- Guides, latches and earths four outside SAS plugs on a server card.
- Datum: board front z 0; board's bracket edge x 0, inward positive; middle of the port row y 0.
- Plugs centred on y ±9.525 and ±28.575, z 5.7. Guide 15.2 x 8.9, starting at x −5.5; floor key 1.2 x 0.8; two roof hooks, 9 apart, at x −3.3.
- Each mouth takes a 0.12 spring liner, 12 long, with a roof barb at x 0.
- Receptacles: x 14 to 24, 13.3 wide, 6.5 high.
- Board 1.57 thick, edge set back to x 2 over 81.8. Holes: 1.55 at (18.5, ±38.1); 2.2 at x 9.6 and 24.4, y ±38.7, for M2 x 6 screws from behind.
- Bracket: inner face x −1.04, window 75.5 x 12.1. Foam 3 thick seals against it, squeezed by about a quarter to a third.
- Height limit 14.47. Pull 40 N on one plug. 50,000 a year.

Four guides, a sealing face and screw bosses in one piece suit a zinc die casting, nickel plated for contact. All mouths face the bracket, so one slide forms them; the receptacle bays are cored from below with 2° of draft.

A rim at x 1 leaves the 3 mm foam 2.04 mm at the board and, with 1° of draft, 2.28 mm at the top. It rises to 13.5 mm, and a thin apron carries it down past the set-back board edge, so the foam has a face all round.

Each mouth is stepped at x 6.5. The liner stops there and lies level with the throat behind it. A small roof window catches its barb.

The plug's two hooks share 40 N. The 1.0 mm of roof in front of each window, about 1.1 mm thick, sees 20 / (2 x 1.0 x 1.1) = 9 MPa in shear.

Two pegs locate the casting, and four bosses, tapped 5.5 mm deep, take the screws. It stands on its walls and a sill; the floor between is 0.3 mm clear, so it doesn't press on tracks.

The part in CadQuery (millimetres):

```python
"""Port cage."""

from math import radians, tan
import cadquery as cq

PORTS = 4
PORT_PITCH = 19.05
CAGE_W, CAGE_H, CAGE_REAR, CAGE_WALL = 78.2, 11.4, 27.5, 1.2
LIP_X = -5.5
LIP_W = 74.8
RIM_X, RIM_T, RIM_H, APRON_T = 1, 2, 2.1, 0.8
GUIDE_W, GUIDE_H, GUIDE_R, FLOOR_X = 15.2, 8.9, 0.75, 12.5  # for a plug of 15 x 8.7
RIB_W, RIB_H = 1.2, 0.8  # SFF-8088 key, in the middle of the side away from the latch
ROOM_W, SILL_X, CLEAR_W, STAND_OFF = 16.2, 11.3, 72.4, 0.3  # it stands on its walls and a sill; the floor is clear of the board
HOOK_X, HOOK_PITCH, HOOK_WINDOW = -3.3, 9, (2, 2.6)
DRAFT, CORE_DRAFT, GUIDE_DRAFT = 1, 2, 0.25
PEG_X = 18.5
PEG_D = 1.3
PEG_L = 1.4
CAGE_PEGS = [(PEG_X, y) for y in (-38.1, 38.1)]
CAGE_SCREWS = [(x, y) for x in (9.6, 24.4) for y in (-38.7, 38.7)]
CAGE_THREAD = 2
CAGE_TAP_L = 5.5
BOSS_D = 4.6
BOSS_H = 8
PORT_YS = [(k - (PORTS - 1) / 2) * PORT_PITCH for k in range(PORTS)]
LINER_T = 0.12
LINER_X = 6.5
BARB_X = 0.6
BARB_L = 1.3
BARB_WINDOW = (1.6, 2.6)


def rounded_rects(centres, width, height, radius):
    """A sketch of equal rectangles with rounded corners."""
    return cq.Sketch().push(centres).rect(width, height).reset().vertices().fillet(radius)


def mouths():
    """The four plug guides, open toward the bracket: each a seat for its liner, a throat behind it, and a key along the floor."""
    centres = [(y, CAGE_H / 2) for y in PORT_YS]
    throats = (
        cq.Workplane("YZ", origin=(LINER_X, 0, 0))
        .placeSketch(rounded_rects(centres, GUIDE_W, GUIDE_H, GUIDE_R))
        .extrude(FLOOR_X + 1 - LINER_X, taper=GUIDE_DRAFT)
    )
    seat = 2 * (LINER_T + (LINER_X - LIP_X) * tan(radians(GUIDE_DRAFT)))
    seats = (
        cq.Workplane("YZ", origin=(LIP_X, 0, 0))
        .placeSketch(rounded_rects(centres, GUIDE_W + seat, GUIDE_H + seat, GUIDE_R + seat / 2))
        .extrude(LINER_X - LIP_X, taper=GUIDE_DRAFT)
    )
    ribs = (
        cq.Workplane("YZ", origin=(FLOOR_X + 1, 0, 0))
        .placeSketch(rounded_rects([(y, z - GUIDE_H / 2) for y, z in centres], RIB_W, 2 * RIB_H, 0.4))
        .extrude(LIP_X - FLOOR_X - 1, taper=GUIDE_DRAFT)
    )
    return throats.union(seats).cut(ribs)


def bays():
    """The four rooms for the receptacles and the relief under the floor, open toward the board."""
    room_l = CAGE_REAR - CAGE_WALL - FLOOR_X
    rooms = (
        cq.Workplane("XY")
        .placeSketch(rounded_rects([(FLOOR_X + room_l / 2, y) for y in PORT_YS], room_l, ROOM_W, 0.8))
        .extrude(CAGE_H - CAGE_WALL, taper=CORE_DRAFT)
        .faces(">Z")
        .edges()
        .fillet(0.3)
    )
    relief = (
        cq.Workplane("XY")
        .center((RIM_X + APRON_T + SILL_X) / 2, 0)
        .rect(SILL_X - RIM_X - APRON_T, CLEAR_W)
        .extrude(STAND_OFF, taper=30)
    )
    return rooms.union(relief)


def cage_casting():
    cage = cq.Workplane("XY")
    for x0, x1, width, height in ((LIP_X, RIM_X + 1, LIP_W, CAGE_H), (RIM_X + 0.5, CAGE_REAR, CAGE_W - 0.4, CAGE_H),
                                  (RIM_X, RIM_X + RIM_T, CAGE_W, CAGE_H + RIM_H), (RIM_X, RIM_X + APRON_T, CAGE_W, -RIM_H)):
        # lip, body, gasket rim and its apron
        block = cq.Workplane("XY").center((x0 + x1) / 2, 0).rect(x1 - x0, width).extrude(height, taper=DRAFT)
        cage = cage.union(block)
    bosses = cq.Workplane("XY").pushPoints(CAGE_SCREWS).circle(BOSS_D / 2).extrude(BOSS_H, taper=DRAFT)
    pegs = cq.Workplane("XY").pushPoints(CAGE_PEGS).circle(PEG_D / 2).extrude(-PEG_L, taper=CORE_DRAFT)
    cage = cage.union(bosses).union(pegs).cut(mouths()).cut(bays())

    # windows for the plugs' hooks and, under the gasket, for the liners' barbs
    hooks = [(HOOK_X, y + dy) for y in PORT_YS for dy in (-HOOK_PITCH / 2, HOOK_PITCH / 2)]
    barbs = [(BARB_X - BARB_L / 2, y) for y in PORT_YS]
    windows = (
        cq.Workplane("XY", origin=(0, 0, CAGE_H))
        .placeSketch(rounded_rects(hooks, *HOOK_WINDOW, 0.4), rounded_rects(barbs, *BARB_WINDOW, 0.3))
        .extrude(-2, taper=CORE_DRAFT)
    )
    return cage.cut(windows)


taps = cq.Workplane("XY").pushPoints(CAGE_SCREWS).circle(CAGE_THREAD / 2).extrude(CAGE_TAP_L)

result = cage_casting().cut(taps)
```
